Needed: the piece that leads from a robot's forearm-roll drive to the slimmer link beyond it.

Datum: the drive's output face, z outward.
- Drive: flange Ø85 × 5 with a centring ring Ø68.97, 2.5 mm high. Eight M3 × 12 screws come through it from behind, on Ø78, 45° apart from 22.5°. A Ø3 pin stands 5 mm proud on that circle at 90°. Inside the ring, M5 screw heads stand 5 mm high, out to Ø48.5. The fixed housing around the flange is Ø94.
- Next link: starts at z 32, Ø66 outside, with a Ø58 bore 16 deep. At z 40 it has six countersunk M4 holes, 60° apart from 30°, and a Ø4 pin hole at 0°.
- Three 2.2 mm wires run along the axis.

It sees 120 Nm of bending and 113 Nm of twist. It is in full view. Yearly number: 150.

Everything here is round about one axis, so the nose is turned from 6061-T6 bar, then drilled and painted. A casting would need a pattern and the same turning afterwards.

The wide end is Ø94, flush with the housing. It curves in to Ø68 at z 32, where a 15 mm spigot of Ø57.92 enters the next link. The spigot is bonded: 120,000 / (π × 29² × 15) = 3.0 MPa. Six M4 threads and a pressed Ø4 pin hold and align it.

A Ø69 bore takes the centring ring and runs on to z 19, well clear of the M5 heads. It then cones down to Ø45 for the wires, leaving the spigot 6.5 mm of wall. The M3 threads are 8 mm deep for 7 mm of screw. In bending the worst one pulls with 4 × 120 / (8 × 0.078) = 770 N.

The model, in CadQuery:

```python
"""Elbow nose."""

import math
import cadquery as cq

J4_SEAM = 47                       # above J3
SLIP = 0.08
BOND = 0.05
DOWEL_GRIP = 0.02
LEAD_IN = 0.4
PITCH = {2: 0.4, 2.5: 0.45, 3: 0.5, 4: 0.7, 5: 0.8, 6: 1}
RUN_OUT = 3                        # pitches of drilled hole under a blind thread


def circle(pcd, angles):
    return [(pcd / 2 * math.cos(math.radians(a)), pcd / 2 * math.sin(math.radians(a))) for a in angles]


def spaced(count, first):
    return [first + k * 360 / count for k in range(count)]


class Drive:
    """One size of joint. Its z is the axis, 0 at the seam."""

    def __init__(self, screw, dowel, flange, pilot_d, neck):
        self.screw = screw        # thread of the neck, spline and mounting screws
        self.dowel = dowel        # diameter, length
        self.flange = flange      # diameter, thickness
        self.pilot_d = pilot_d    # spigot that centres the next link
        self.neck = neck          # bolt circle, count, screw length
        self.neck_angles = spaced(self.neck[1], 180 / self.neck[1])
        self.neck_holes = circle(self.neck[0], self.neck_angles)
        self.neck_dowel = circle(self.neck[0], [720 / self.neck[1]])
        self.neck_thread = self.neck[2] - self.flange[1] + 1


MEDIUM = Drive(screw=3, dowel=(3, 10), flange=(85, 5), pilot_d=69, neck=(78, 8, 12))
SPIGOT_D = 58
SPIGOT_BORE = 45
BAND_W = 16
LINK_SCREW, LINK_ANGLES = (4, 10), spaced(6, 30)
LINK_DOWEL, LINK_DOWEL_AT = (4, 10), [0]
SPIGOT_L = 15
LOWER_ELBOW_D = 94                 # diameter at the seam
NOSE_TOP, NOSE_D = 79, 68


def drilled(points, *steps):
    """Holes from the seam upward, as steps of (diameter, depth), that end in a drill's point."""
    profile, bottom = [(0, 0)], 0
    for d, depth in steps:
        profile += [(d / 2, bottom), (d / 2, depth)]
        bottom = depth
    profile.append((0, bottom + 0.3 * steps[-1][0]))
    hole = cq.Workplane("XZ").polyline(profile).close().revolve(360, (0, 0), (0, 1)).val()
    return cq.Workplane("XY").pushPoints(points).eachpoint(lambda place: hole.moved(place))


def tapped(size, depth):
    """The steps of a blind thread."""
    return (size, depth), (size - PITCH[size], depth + RUN_OUT * PITCH[size])


def spigot_hole(z, d, angle):
    return (
        cq.Workplane("YZ", origin=(SPIGOT_BORE / 2 - 1, 0, z))
        .circle(d / 2)
        .extrude((SPIGOT_D - SPIGOT_BORE) / 2 + 1)
        .rotate((0, 0, 0), (0, 0, 1), angle)
    )


def dowel_depth(s):
    """How deep the dowel's hole goes into a neck."""
    return s.dowel[1] - s.flange[1] + 1.5


s = MEDIUM
top, r = NOSE_TOP - J4_SEAM, LOWER_ELBOW_D / 2
spigot_r, bore_r, end = (SPIGOT_D - SLIP) / 2, SPIGOT_BORE / 2, top + SPIGOT_L

part = (
    cq.Workplane("XZ")
    .moveTo(s.pilot_d / 2 + LEAD_IN, 0)
    .lineTo(r, 0)
    .threePointArc((r - 3.4, top / 2 + 1), (NOSE_D / 2, top))
    .lineTo(spigot_r, top)
    .lineTo(spigot_r, end - LEAD_IN)
    .lineTo(spigot_r - LEAD_IN, end)
    .lineTo(bore_r + LEAD_IN, end)
    .lineTo(bore_r, end - LEAD_IN)
    .lineTo(bore_r, top - 3)
    .lineTo(s.pilot_d / 2, top - 13)
    .lineTo(s.pilot_d / 2, LEAD_IN)
    .close()
    .revolve(360, (0, 0), (0, 1))
)
part = part.cut(drilled(s.neck_holes, *tapped(s.screw, s.neck_thread)))
part = part.cut(drilled(s.neck_dowel, (s.dowel[0] + BOND, dowel_depth(s))))
for angles, d in ((LINK_ANGLES, LINK_SCREW[0]), (LINK_DOWEL_AT, LINK_DOWEL[0] - DOWEL_GRIP)):
    for angle in angles:
        part = part.cut(spigot_hole(top + BAND_W / 2, d, angle))

result = part
```
